Behind the back wall of a switch box, a shaft from the breaker's handle drives two lock bars in opposite directions. This part joins shaft and bars. The datum is the shaft's axis and the wall's rear face.

- Shaft end: round, 9.3 mm, reaching 10.4 mm behind the wall, with a 4 mm cross hole 6.4 mm behind the wall for a spring pin 24 mm long.
- An O-ring 9 x 3 round the shaft must be squeezed to 2.4 mm between the wall and this part.
- Each bar turns on a bush held by an M5 screw, which reaches 7.4 mm into this part.
- A quarter turn, symmetrical about the upright, must move each bar 17 mm.
- The trunking housing's top is 36 mm below the axis.
- Worst torque: 13 N m, with one bar blocked.
- Outside the sealed space, indoors; 1,000 a year.

For 17 mm in a quarter turn, each bar's pivot needs a radius of 17 / (2 sin 45°) = 12 mm. Two pivots on opposite sides of a 9.4 mm bore give the opposite movements.

The part is a round-ended plate, 42 x 24 x 8 mm, laser cut from S235, then drilled and tapped in a jig and zinc plated. The 8 mm thickness fills the space from the squeezed O-ring to the shaft's end and gives the M5 screws their full reach. The flat front face is the seal's seat; the ring ends 2 mm inside the tapped holes.

The cross hole runs through the 24 mm width, at right angles to the line of the pivots, so it misses both threads and matches the pin's length. At 13 N m the pin takes 13,000 / 9.3 = 1.4 kN at each side of the shaft.

Turning, the plate stays at least 15 mm above the housing.

CAD program (CadQuery, mm):

```python
"""Lock crank. The origin is on the shaft's axis, in the plate's rear face, 10.4 mm behind the wall; z runs towards the wall."""

import cadquery as cq

PIN_D = 4
CRANK, CRANK_R, CRANK_BORE = (42, 24, 8), 12, 9.4


def crank_blank():
    return cq.Workplane("XY").slot2D(*CRANK[:2]).extrude(CRANK[2])


crank = (
    crank_blank()
    .faces(">Z")
    .workplane(origin=(0, 0, 0))
    .hole(CRANK_BORE)
    .pushPoints([(-CRANK_R, 0), (CRANK_R, 0)])
    .hole(5)
)
pin_hole = (
    cq.Workplane("XZ", origin=(0, 0, CRANK[2] / 2))
    .circle(PIN_D / 2)
    .extrude(CRANK[1], both=True)
)

result = crank.cut(pin_hole)
```
